One arm of a spraying drone brings three leads into the sealed body: a round bundle of 9.8 mm, whose wires are blocked against water with adhesive-lined shrink tube, a cable of 2.6 mm and a coaxial lead of 1.1 mm. They come out of the arm's tube, which has a 27 mm bore. A 4 mm bolt crosses the bore through its axis, 16 mm in from the tube's end; the bundle passes on one side of it and the two thin leads on the other.

Requirements:
- Close the tube's end against water that gets in at the arm's fold joint.
- Grip the leads, which are tugged each time the arm folds.
- Go on after the leads are in place; their plugs are too big to thread through.
- Stay flush with the tube's end. A shoulder of the body stands at most 0.3 mm in front of it, with a 25 mm opening on the same axis through which all three leads pass.
- Last outdoors from -20 to 50 °C.

The machine has one such arm, so 2,000 are needed a year.

The plugs rule out closed holes, so each lead gets its own hole with a 0.6 mm slit out to the rim. The bung is laid round the leads and pushed into the tube. It is 28 mm across in a 27 mm bore. That takes about 3 mm off its circumference, more than the three slits' 1.8 mm together, so they shut and the rubber closes on the leads.

To lead the bundle past the bolt, the 9.8 mm hole lies 7.4 mm off centre. Its far edge is then 12.3 mm out, just inside the body's 25 mm opening, and leaves 1.7 mm of rubber to the rim. The two small holes sit on the other side.

It is 6 mm thick, and its last 1.5 mm taper to 25.8 mm, so that it starts into the tube by hand. I mould it in EPDM, which stays elastic in the cold.

The model, in CadQuery:

```python
"""Triple bung."""

import math
import cadquery as cq

TUBE_D, TUBE_WALL = 30, 1.5
TUBE_BORE = TUBE_D - 2 * TUBE_WALL
SIGNAL_CABLE = 2.6
DRIVE_BUNDLE = 9.8
BUNG_T, BUNG_SLIT, BUNG_WAYS = 6, 0.6, [((7, 2.5), DRIVE_BUNDLE), ((-7, 4), SIGNAL_CABLE), ((-7, -5), 1.1)]  # for the leads of drive, satellite antenna and whip aerial


def turned(points):
    """A profile of (radius, z) revolved about Z."""
    return cq.Workplane("XZ").polyline(points).close().revolve(360, (0, 0, 0), (0, 1, 0))


BUNG_D = TUBE_BORE + 1


def bung_ways(leads):
    """A hole for each lead, slit to the rim."""
    ways = cq.Workplane("XY")
    for at, d in BUNG_WAYS[:leads]:
        slit = (
            cq.Workplane("XY")
            .box(BUNG_D / 2, BUNG_SLIT, BUNG_T, centered=(False, True, False))
            .rotate((0, 0, 0), (0, 0, 1), math.degrees(math.atan2(at[1], at[0])))
            .translate((*at, 0))
        )
        ways = ways.add(cq.Workplane("XY").moveTo(*at).circle(d / 2).extrude(BUNG_T).union(slit))
    return ways


leads = 3

plug = turned([(0, 0), (BUNG_D / 2, 0), (BUNG_D / 2 - 0.1, BUNG_T - 1.5), (TUBE_BORE / 2 - 0.6, BUNG_T), (0, BUNG_T)])
for way in bung_ways(leads).vals():
    plug = plug.cut(cq.Workplane(obj=way))

result = plug
```
